Between motor stage and output stage of a robot's gearbox runs a short shaft. It takes torque from a large wheel fixed on it and passes it to the output gear. Three gearboxes in each robot use it, so 1,500 are needed a year. Zero is the back face of the inner bearing's cone, and the shaft runs outward from there.

- Torque: 50 N m rated, 82 N m peak, both ways.
- Output gear: 127 teeth, module 1.5, 25°, profile shift −0.3, face from 2 to 34 mm, centres 105 mm. Ratio 127:13.
- Bearings: two tapered 17 × 40 × 13.25. The inner one lies from −13.25 to 0, the outer from 52 to 65.25 mm.
- Large wheel: 17 mm bore from 35 to 52 mm, with a 5 mm keyway; it backs the outer bearing.
- Play in the output mesh: 0.010 mm. Each gearbox is a matched set: its centres and its output gear are measured, and the shaft is picked to suit.
- Oil bath.

Thirteen teeth of module 1.5 have a root circle of only 16.65 mm, less than the 17 mm bearing seats. A separate pinion would have no room for a bore, so the teeth are cut into the shaft itself.

It is turned from 16MnCr5 bar, hobbed and case-hardened, because a 13-tooth pinion meets its load almost ten times per turn of the output gear. The flanks are ground after hardening, but one tooth thickness can't hold the small play in every gearbox: 0.01 mm of error in the centres shifts it by 0.009 mm. So the shafts are ground in grades of tooth thickness 0.005 mm apart, ten to each side of the drawn one, and each gearbox gets the grade that it asks for. The profile is shifted by +0.3, which thickens the tooth roots. The teeth run from 0 to 35 mm and overlap the output gear by 1 to 2 mm at each end.

The ends of the toothed part, 23.4 mm across, serve as shoulders: one for the inner bearing, the other for the large wheel. The wheel's seat is 0.03 mm over its bore, and a 14 mm keyway, 3 mm deep, backs up that grip. The journals end short of the bearings' outer faces, so the shaft never touches the housing.

CAD program (FreeCAD, mm):

```python
"""Intermediate shaft. The brief's zero, the back face of the inner bearing's cone, lies at z = 100; outward is +z."""

import math

import FreeCAD as App
import Part
from FreeCAD import Vector

EDGE = 0.5
SNUG = 0.01
TIGHT = 0.03


class Gear:
    def __init__(self, module, teeth, shift, z0, z1, thinned=0.005, angle=20):
        self.module, self.teeth, self.shift = module, teeth, shift
        self.z0, self.z1 = z0, z1
        self.thinned, self.angle = thinned, angle


MID_PINION = Gear(1.5, 13, 0.3, 100, 135, angle=25)


def tip(gear):
    return gear.module * (gear.teeth + 2 + 2 * gear.shift)


def rim(gear):
    return tip(gear), gear.z0, gear.z1


def polar(r, angle, z):
    return Vector(r * math.cos(math.radians(angle)), r * math.sin(math.radians(angle)), z)


SEAT_MOUTH = 100
MID_SEAT = 152
MID_SHAFT = [(17 + SNUG, 88, SEAT_MOUTH), rim(MID_PINION), (17 + TIGHT, MID_PINION.z1, MID_SEAT), (17 + SNUG, MID_SEAT, 164)]
KEY = 5
MID_KEY = (14, 143.5, 5.5)  # length, at, floor: from the axis to the bottom of the keyway in the shaft
Z = Vector(0, 0, 1)


def contour(steps, edge):
    """(radius, z) along a row of diameters, with a chamfer on each outside corner."""
    points = []
    for k, (d, z0, z1) in enumerate(steps):
        before, after = ((d - steps[j][0]) / 2 if 0 <= j < len(steps) else math.inf for j in (k - 1, k + 1))
        points += [(d / 2 - edge, z0), (d / 2, z0 + edge)] if before > edge else [(d / 2, z0)]
        points += [(d / 2, z1 - edge), (d / 2 - edge, z1)] if after > edge else [(d / 2, z1)]
    return points


def turned(steps):
    points = [(0, steps[0][1])] + contour(steps, EDGE) + [(0, steps[-1][2])]
    # drawn on the -x side, so that the seam falls in a tooth gap
    corners = [Vector(-r, 0, z) for r, z in points]
    profile = Part.Face(Part.makePolygon(corners + corners[:1]))
    return profile.revolve(Vector(0, 0, 0), Z, 360)


def tooth_gaps(gear):
    """What the hob takes out of a blank: involute gaps, with a tooth on +x."""
    m, n, alpha = gear.module, gear.teeth, math.radians(gear.angle)
    base, top, root = m * n / 2 * math.cos(alpha), tip(gear) / 2 + 0.05 * m, tip(gear) / 2 - 2.25 * m

    def half(r):
        roll = math.acos(min(1, base / r))
        return math.degrees((math.pi / 2 + 2 * gear.shift * math.tan(alpha) - gear.thinned / m) / n + math.tan(alpha) - alpha - math.tan(roll) + roll)

    start = max(root, base)
    radii, flanks = (start, (start + top) / 2, top), []
    for k in range(n):
        a = 360 * k / n
        rise = [polar(r, a - half(r), gear.z0) for r in radii]
        fall = [polar(r, a + half(r), gear.z0) for r in reversed(radii)]
        foot = polar(root, a + half(root), gear.z0)
        if start > root:
            flanks.append(Part.makeLine(polar(root, a - half(root), gear.z0), rise[0]))
        flanks.append(Part.Arc(*rise).toShape())
        flanks.append(Part.makeLine(rise[-1], fall[0]))
        flanks.append(Part.Arc(*fall).toShape())
        if start > root:
            flanks.append(Part.makeLine(fall[-1], foot))
        flanks.append(Part.makeLine(foot, polar(root, a + 360 / n - half(root), gear.z0)))
    length = gear.z1 - gear.z0
    teeth = Part.Face(Part.Wire(flanks)).extrude(Z * length)
    return Part.makeCylinder(top + 1, length, Vector(0, 0, gear.z0)).cut(teeth)


def geared(steps, gear):
    return turned(steps).cut(tooth_gaps(gear))


def make_key(length, at, floor):  # DIN 6885 A
    r = KEY / 2
    low, high = at - length / 2, at + length / 2
    a, b = Vector(floor, r, low + r), Vector(floor, r, high - r)
    c, d = Vector(floor, -r, high - r), Vector(floor, -r, low + r)
    outline = Part.Wire([
        Part.makeLine(a, b),
        Part.Arc(b, Vector(floor, 0, high), c).toShape(),
        Part.makeLine(c, d),
        Part.Arc(d, Vector(floor, 0, low), a).toShape(),
    ])
    return Part.Face(outline).extrude(Vector(KEY, 0, 0))


result = geared(MID_SHAFT, MID_PINION).cut(make_key(*MID_KEY))
Part.show(result)
```
